- Front cover round the obstacle radar on a drone's nose.
- Datum: middle of the nose box's front rim; x forward, z up along the front wall. The wall leans back 1° toward the bottom, and the axes lean with it.
- Above the rim the box's lid rises to z = 20, behind x = 0, and lifts off upward.
- The box's front wall has four 2.6 mm screw holes, reached from inside, at y = ±62, z = −16 and −62.
- The radar is 73 mm wide and reaches from z = −0.5 to −98.5. Its face is 57 mm ahead at the top and leans back 9° toward the bottom.
- Nothing may stand in front of the radar.
- A camera bracket begins at z = −124, and its two lamps rise to z = −117; all must stay clear.
- Sun, rain, spray mist and knocks in handling.
- 1,200 a year.

Sunlight rules out plain ABS, which chalks and turns brittle, so the cover is ASA with 2.5 mm walls. Thermoforming would do for the shell but not for screw posts, and the yearly number carries a simple injection mould.

The radar looks out through an open window, about 75 x 100 mm, with 0.7 mm round it at the bottom and 1 mm at the top, since its sides open 1° toward the front for the mould. No plastic lies in its beam, and wall thickness doesn't matter to it. The face leans 9° with the radar's, and the flanks sweep back from it with 10 mm rounded edges, so knocks glance off.

Four hollow posts inside reach back to the nose box. Their 1.8 mm pilot holes take 2.2 mm tapping screws from behind, so none show or collect dirt outside. The back is open, and the rim sweeps forward at the chin, ending 6 mm above the camera bracket's lamps. Each cheek stands proud in two steps behind a creased edge.

The part in CadQuery (millimetres):

```python
"""Snout."""

import math
import cadquery as cq

BOTH = (1, -1)
DRAFT = 1
NOSE_WALL = 2.5
SNOUT_TOP, SNOUT_LOW, SNOUT_REACH, SNOUT_LEAN, SNOUT_EDGE, WINDOW_W, WINDOW_Z = 20, -110, 57, 9, 10, 74, (-99, 0)
SNOUT_PLAN = [(SNOUT_REACH + 1, 44), (31, 73), (-2, 94), (-45, 114)]  # square to the leaning face
SNOUT_CUTAWAY = [(0, -70), (22, -112)]  # x, z: the rim sweeps forward to the chin
SNOUT_CREASE, SNOUT_STEPS = [(-20, 4), (29, -6), (21, -40), (29, -56), (22, -92), (2, -104)], ((7, 2.2), (0, 4.4))  # x, z; each step lies so far ahead of it, and so proud
SNOUT_SCREWS = [(62 * k, z) for k in BOTH for z in (-16, -62)]


def spot(place, *point):
    return (place * cq.Location(point)).toTuple()[0]


def pegs(r, length, draft):
    """Tapered pegs at the screws, forward from x = 0."""
    peg = cq.Solid.makeCone(r, r - length * math.tan(math.radians(draft)), length)
    return cq.Workplane("YZ").pushPoints(SNOUT_SCREWS).eachpoint(lambda loc: peg.moved(loc), True)


def faceted(side, front, plan, radius=4, inset=0):
    """A convex body with rounded edges, symmetric about y = 0, that has these outlines; inset gives the room inside a wall."""
    views = [
        ("XZ", side),
        ("YZ", front + [(-y, z) for y, z in front[::-1]]),
        ("XY", plan + [(x, -y) for x, y in plan[::-1]]),
    ]
    prisms = [
        cq.Workplane(plane).polyline(corners).close().offset2D(-radius, "intersection").extrude(900, both=True)
        for plane, corners in views
    ]
    core = prisms[0].intersect(prisms[1]).intersect(prisms[2]).solids().val()
    shells = core.shell([], radius - inset).Shells()
    outer = max(shells, key=lambda s: s.BoundingBox().DiagonalLength)
    return cq.Workplane(obj=cq.Solid.makeSolid(outer))


def drafted(plane, length, width, r, height, draft=DRAFT):
    """A rounded rectangle on the plane that narrows as it rises."""
    less = height * math.tan(math.radians(draft))
    base = cq.Sketch().rect(length, width).vertices().fillet(r).reset()
    top = cq.Sketch().rect(length - 2 * less, width - 2 * less).vertices().fillet(r).reset()
    return cq.Workplane(plane).placeSketch(base, top.moved(cq.Location((0, 0, height)))).loft(ruled=True)


def snout_body(inset):
    """Swept flanks that round into a narrow, leaning face under a brow."""
    side = [(-25, SNOUT_LOW - 2), (80, SNOUT_LOW + 1), (80, SNOUT_TOP - 2), (-25, SNOUT_TOP + 1)]
    upright = cq.Location((0, 0, 0), (0, 1, 0), -SNOUT_LEAN)
    (x0, z0), (x1, z1), (x2, z2), (x3, z3) = (spot(upright, x, 0, z)[::2] for x, z in side)
    face = [(SNOUT_REACH, za + (zb - za) * (SNOUT_REACH - xa) / (xb - xa)) for xa, za, xb, zb in ((x0, z0, x1, z1), (x3, z3, x2, z2))]
    body = faceted(
        side=[(x0, z0), *face, (x3, z3)],
        front=[(125, -140), (125, -24), (58, 34)],
        plan=SNOUT_PLAN,
        radius=SNOUT_EDGE,
        inset=inset,
    )
    return body.rotate((0, 0, 0), (0, 1, 0), SNOUT_LEAN)


def snout_skin(inset=0):
    """Origin: the middle of the nose box's front rim, with z along its leaning front wall. Each cheek stands proud in two steps, behind a kinked crease."""
    skin = snout_body(inset)
    for ahead, proud in SNOUT_STEPS:
        crease = [(x + ahead, z + ahead * (z - sum(WINDOW_Z) / 2) / 100) for x, z in SNOUT_CREASE]
        cheek = cq.Workplane("XZ").polyline(crease + [(-20, SNOUT_CREASE[-1][1])]).close()
        if inset:
            cheek = cheek.offset2D(-inset, "intersection")
        skin = skin.union(cheek.extrude(130, both=True).intersect(snout_body(inset - proud)))
    return skin


def behind_snout():
    (x0, z0), (x1, z1) = SNOUT_CUTAWAY
    return (
        cq.Workplane("XZ")
        .polyline([(x0, 80), (x0, z0), (x1, z1 + 6), (x1, -180), (-80, -180), (-80, 80)])
        .close()
        .extrude(160, both=True)
    )


def snout_window():
    plane = cq.Plane(origin=(30, 0, sum(WINDOW_Z) / 2), xDir=(0, 1, 0), normal=(1, 0, 0))
    return drafted(plane, WINDOW_W, WINDOW_Z[1] - WINDOW_Z[0], 5, 50, -DRAFT)


snout = (
    snout_skin()
    .cut(snout_skin(NOSE_WALL).cut(pegs(2.4, 70, -0.6)))
    .cut(behind_snout())
    .cut(pegs(0.9, 10, 0.6))
    .cut(snout_window())
)

result = snout
```
